This part carries a positioner's head on its vertical guides; 150 a year, indoors. Datum: spindle axis, x right, y up, in mm.

Behind:
- Four guide blocks, 44 wide, at x ±120, y 42 and -169; M5 threads 32 x 36, 6 deep. They must sit coplanar.
- Lift nut block: M6 at x -215 and -169, y 17 and 42. The lift screw runs 52 behind this part's rear face and can push 5.7 kN.
- Drive plate: M6 at x ±72, y -70 and -130. Its 54 pinion enters at y -100.
- Guard: M4, 124 x 84, centred.
- Stop arm: M6 at x 76, y -160 and -205; it hooks under the lower edge, y -216.

In front:
- Box, 198 wide, up to y 82: M5 at x ±94, y 42, -30, -100, -169; 5 mm dowels at y -65.

Through it: an 80 gear hub, and a driver at four 45° points on a 126 circle.

Below: rail clamp, M5 at x -136 and -104.

Nearly everything bolts to one flat face or the other, so I use laser-cut S235 plate, then drill, tap and mill it. The main field is 290 x 298 mm. An ear, 96 x 98 mm, reaches left to the lift nut, with a 25 mm radius at its root.

The ear sets the thickness. The screw's 5.7 kN acts 58 mm behind mid-plate and twists it with 330 N m. At 12 mm the shear stress is about 76 MPa. At 8 mm it would be about 160 MPa, beyond S235's shear yield.

Two strips, milled 1 mm deep, put the guide blocks in one plane. The block screws are sunk 6.5 mm from the front, which leaves 4.5 mm under their heads. The box's screws are sunk from behind.

A 90 mm hole clears the gear hub and a 60 mm hole lets the pinion through. Four 12 mm holes admit the driver. The clamp's M5 threads go into the lower edge.

CAD program (CadQuery, mm):

```python
"""Carriage plate."""

import math
import cadquery as cq

PITCH = {3: 0.5, 4: 0.7, 5: 0.8, 6: 1.0, 8: 1.25, 10: 1.5, 12: 1.75}
CORE = {3: 2.5, 4: 3.3, 5: 4.2, 6: 5.0, 8: 6.8, 10: 8.5, 12: 10.2}  # tap drills
CLEAR = {3: 3.4, 4: 4.5, 5: 5.5, 6: 6.6, 8: 9.0, 10: 11.0, 12: 13.5}
COUNTERBORE = {5: (9.5, 5.5), 6: (11.0, 6.5)}  # across, deep
POINT = 140  # carbide drills
RAIL_X = 120
GUIDE_H = 30
GUIDE_W = 44
GUIDE_HOLES = (32, 36)
GUIDE_Y = (42, -169)  # the blocks' middles, from the spindle
SPINDLE_Z = 853
PLATE_W, PLATE_TOP, PLATE_BOTTOM, PLATE_CORNER = 290, 82, -216, 2
PLATE_T, SEAT_DEPTH, PLATE_SINK = 12, 1, 6.5  # milled seats for the blocks, depth of the counterbores
SEAT_IN, SEAT_OUT = RAIL_X - GUIDE_W / 2 - 0.1, PLATE_W / 2 + 1
EAR_LEFT, EAR_BOTTOM, EAR_ROOT = -241, -16, 25
HUB_HOLE, PINION_HOLE, ACCESS_HOLE = 90, 60, 12  # a driver reaches the housing's screws through the access holes and the gear
GUARD_HOLES = (124, 84)
BOX_W = 198
WALL_T = 10
SIDE_X = (BOX_W - WALL_T) / 2
BOX_SCREW_Y = (42, -30, -100, -169)
BOX_DOWEL_Y = -65
BOX_DOWEL_HOLE = 5.3
SCREW_X = -192
NUT_BLOCK_Z = 860
CLAMP_THREAD = 10
EAR_SCREWS = [(x, z) for x in (-23, 23) for z in (10, 35)]  # on the nut block
CLAMP_D = GUIDE_H - SEAT_DEPTH + PLATE_T
CLAMP_SCREWS = [(x, CLAMP_D - PLATE_T / 2) for x in (-16, 16)]
ARM_X = 76
ARM_SCREW_Y = (-160, -205)
FLANGE_PCD = 126
MODULE = 2
GEAR_TEETH = 75
PINION_TEETH = 25
CENTRES = MODULE * (GEAR_TEETH + PINION_TEETH) / 2
MOUNT_SLOTS = (144, 60)


def polar(radius, angle):
    return radius * math.cos(math.radians(angle)), radius * math.sin(math.radians(angle))


def circle_of(pcd, count, start=0):
    return [polar(pcd / 2, start + 360 * k / count) for k in range(count)]


def grid(wide, high, at=(0, 0)):
    return [(at[0] + i * wide / 2, at[1] + j * high / 2) for i, j in ((-1, -1), (1, -1), (1, 1), (-1, 1))]


def drill_depth(size, thread):
    return thread + math.ceil(2 * PITCH[size])


def tapped(size, thread):
    """A blind tapped hole, down from z = 0."""
    core, depth = CORE[size] / 2, drill_depth(size, thread)
    point = core / math.tan(math.radians(POINT / 2))
    return (
        cq.Workplane("XZ")
        .polyline([(0, 0), (size / 2, 0), (size / 2, -thread), (core, -thread), (core, -depth), (0, -depth - point)])
        .close()
        .revolve(360, (0, 0, 0), (0, 1, 0))
    )


GUIDE_SCREWS = [spot for x in (-RAIL_X, RAIL_X) for y in GUIDE_Y for spot in grid(*GUIDE_HOLES, (x, y))]
EAR_SPOTS = [(SCREW_X + x, NUT_BLOCK_Z + z - SPINDLE_Z) for x, z in EAR_SCREWS]
BOX_SCREWS = [(x, y) for x in (-SIDE_X, SIDE_X) for y in BOX_SCREW_Y]
BOX_DOWELS = [(x, BOX_DOWEL_Y) for x in (-SIDE_X, SIDE_X)]
GUARD_SCREWS = grid(*GUARD_HOLES)
HOUSING_SCREWS = circle_of(FLANGE_PCD, 4, 45)
MOUNT_SCREWS = grid(*MOUNT_SLOTS, (0, -CENTRES))
ARM_SPOTS = [(ARM_X, y) for y in ARM_SCREW_Y]
CLAMP_SPOTS = [(x - RAIL_X, PLATE_BOTTOM, PLATE_T / 2) for x, _ in CLAMP_SCREWS]

half = PLATE_W / 2
seats = (
    cq.Workplane("XY")
    .pushPoints([(side * (SEAT_IN + SEAT_OUT) / 2, 0) for side in (-1, 1)])
    .box(SEAT_OUT - SEAT_IN, -2 * PLATE_BOTTOM, SEAT_DEPTH, centered=(True, True, False))
)

plate = (
    cq.Workplane("XY")
    .polyline([(-half, PLATE_BOTTOM), (half, PLATE_BOTTOM), (half, PLATE_TOP), (EAR_LEFT, PLATE_TOP), (EAR_LEFT, EAR_BOTTOM), (-half, EAR_BOTTOM)])
    .close()
    .extrude(PLATE_T)
    .edges("|Z and (<X or >X or <Y)")
    .fillet(PLATE_CORNER)
    .edges(cq.selectors.NearestToPointSelector((-half, EAR_BOTTOM, PLATE_T / 2)))
    .fillet(EAR_ROOT)
    .cut(seats)
)

# from the front
plate = (
    plate.copyWorkplane(cq.Workplane("XY", origin=(0, 0, PLATE_T)))
    .pushPoints([(0, 0)])
    .hole(HUB_HOLE)
    .pushPoints([(0, -CENTRES)])
    .hole(PINION_HOLE)
    .pushPoints(HOUSING_SCREWS)
    .hole(ACCESS_HOLE)
    .pushPoints(GUIDE_SCREWS)
    .cboreHole(CLEAR[5], COUNTERBORE[5][0], PLATE_SINK)
    .pushPoints(EAR_SPOTS)
    .cboreHole(CLEAR[6], *COUNTERBORE[6])
    .pushPoints(BOX_DOWELS)
    .hole(BOX_DOWEL_HOLE)
    .pushPoints(ARM_SPOTS)
    .hole(CLEAR[6])
    .pushPoints(MOUNT_SCREWS)
    .hole(6)
    .pushPoints(GUARD_SCREWS)
    .hole(4)
)

# from the back, where the workplane's x runs along y
plate = (
    plate.copyWorkplane(cq.Workplane("YX"))
    .pushPoints([(y, x) for x, y in BOX_SCREWS])
    .cboreHole(CLEAR[5], COUNTERBORE[5][0], PLATE_SINK)
)

# from the bottom edge
clamp_hole = tapped(5, CLAMP_THREAD).rotate((0, 0, 0), (1, 0, 0), 90)
for spot in CLAMP_SPOTS:
    plate = plate.cut(clamp_hole.translate(spot))

result = plate
```
